Positions count from the shaft's middle.

- Job: carries torque from one worm gearbox to two pinions, which swing a pair of track sections together.
- Gearbox: hollow output hub, bore 25.45 mm with an 8 mm keyway, 92 mm long, centred at +16.7 mm.
- Pinions: 17 teeth, module 2.5, pressure angle 20°, each 36 mm long, between 120 and 156 mm on both sides. They mesh from 127 to 155 mm. Their bores will be made to suit the shaft.
- Bearings: cylindrical roller NJ 2204, 20 mm bore, 18 mm wide, inner rings from ±156 mm. The outer rings sit 0.5 mm further out, which gives the shaft 0.5 mm of play each way.
- End caps: closed, at ±176 mm. They sit in a welded hull whose width may stray by a few tenths of a millimetre.
- Torque: 260 N m peak, in both directions; one pinion may take it all.
- Needed: 2 a year.

Torque reverses every time the sections change from holding up the robot to hanging free, so the pinions sit on hexagons, 22.2 mm across flats. These have no key to work loose and cut no notch into the shaft. Milled on 25.4 mm round, they keep almost their full corners.

The gearbox hub dictates a key: 8 mm wide, 4 mm deep and 90 mm long, nearly the hub's full length. That is the weakest section in torsion. Taken as a 21.4 mm round, it sees 16 × 260 N m / (π × 21.4³) = 135 MPa in shear.

The teeth bend the shaft too. If one pinion takes all the torque, they push with 260 N m / (21.25 mm × cos 20°) = 13 kN, 24 mm from the bearing's middle. That makes 312 N m at most. Even on the 21.4 mm round this would be 324 MPa in bending, and √(324² + 3 × 135²) = 400 MPa with the shear. Quenched and tempered 42CrMo4 of this size yields at 750 MPa, so the shaft holds, but it must be made from steel in that state.

The shaft is turned, then milled. Its 20 mm journals lie outside the pinions and carry no torque. They end flush with the bearings' inner rings at ±174 mm, 2 mm short of each cap, so the shaft never touches a cap. The bearings let it float endwise by 0.5 mm each way, more than the few tenths by which the hull's width strays.

The model, in build123d:

```python
"""Cross shaft. Floats endwise in its roller bearings, by more than the welded hull's width strays."""

from build123d import *

HALF_INCH = 12.7
TIGHT_SHAFT = 0.01
LEAD_IN = 0.5
WEB_Y = -42
GEAR_Y = 127
GEAR_W = 28
CROSS_HEX = 22.225
CROSS_D = 25.4
BEARINGS = {"608": (8, 22, 7, 12.5), "NJ2204": (20, 47, 18, 29.7), "6205": (25, 52, 15, 33.6), "6805": (25, 37, 7, 28.8),
            "6008": (40, 68, 15, 49), "32010": (50, 80, 20, 62), "6816": (80, 100, 10, 86), "6913": (65, 90, 13, 73)}
JOURNAL = {name: sizes[0] + TIGHT_SHAFT for name, sizes in BEARINGS.items()}
UP = (0, 0, 1)
AHEAD = (1, 0, 0)
LEFT = (0, 1, 0)
CUT = Mode.SUBTRACT


def frame(origin, z=UP, x=None):
    return Plane(origin, x_dir=x or (AHEAD if abs(Vector(z).normalized().X) < 1e-9 else LEFT if abs(z[1]) < 1e-9 else UP), z_dir=z).location


def lathed(*points, edge=LEAD_IN):
    """The half section of a round piece from (diameter, z) corners; square outside corners get a lead-in."""
    p = [Vector(d / 2, z) for d, z in points]
    sense = sum(a.cross(b).Z for a, b in zip(p, p[1:] + p[:1]))
    outline = []
    for a, b, c in zip(p[-1:] + p, p, p[1:] + p[:1]):
        u, v = b - a, c - b
        sharp = edge and b.X > 0 and abs(u.dot(v)) < 1e-9 and u.cross(v).Z * sense > 0 and min(u.length, v.length) > 2.5 * edge
        outline += [b - u.normalized() * edge, b + v.normalized() * edge] if sharp else [b]
    return Plane.XZ * Face(Wire.make_polygon(outline))


def six_flats(flats, z0, z1):
    with BuildSketch(Plane.XY.offset(z0)) as scrap:
        Circle(flats)
        RegularPolygon(flats / 2, 6, major_radius=False, mode=CUT)
    extrude(scrap.sketch, z1 - z0, mode=CUT)


KEYS = {10: (3, 3, 1.8, 1.4), 25: (8, 7, 4, 3.3), 25.4: (8, 7, 4, 3.3)}


def key_seat(d, z):
    return frame((d / 2 - KEYS[d][2], 0, z), AHEAD, UP)


def shaft_keyway(d, z, length):
    extrude(key_outline(d, length, key_seat(d, z)), 12, mode=CUT)


def key_outline(d, length, place=Location()):
    with BuildSketch() as shape:
        SlotOverall(length, KEYS[d][0])
    return place * shape.face()


PINION_Y, CROSS_BEARING_Y = GEAR_Y - 7, GEAR_Y + GEAR_W + 1
CROSS_END = CROSS_BEARING_Y + BEARINGS["NJ2204"][2]
WORM_W, WORM_KEY_L = 92, 90
WORM_Y = WEB_Y + HALF_INCH + WORM_W / 2

end = JOURNAL["NJ2204"]
half = [(CROSS_D, CROSS_BEARING_Y - 1.5), (22, CROSS_BEARING_Y), (end, CROSS_BEARING_Y), (end, CROSS_END), (0, CROSS_END)]
with BuildPart() as shaft:
    revolve(lathed(*[(d, -z) for d, z in half[::-1]], *half))
    six_flats(CROSS_HEX, PINION_Y, CROSS_BEARING_Y)
    six_flats(CROSS_HEX, -CROSS_BEARING_Y, -PINION_Y)
    shaft_keyway(CROSS_D, WORM_Y, WORM_KEY_L)

result = shaft.part
```
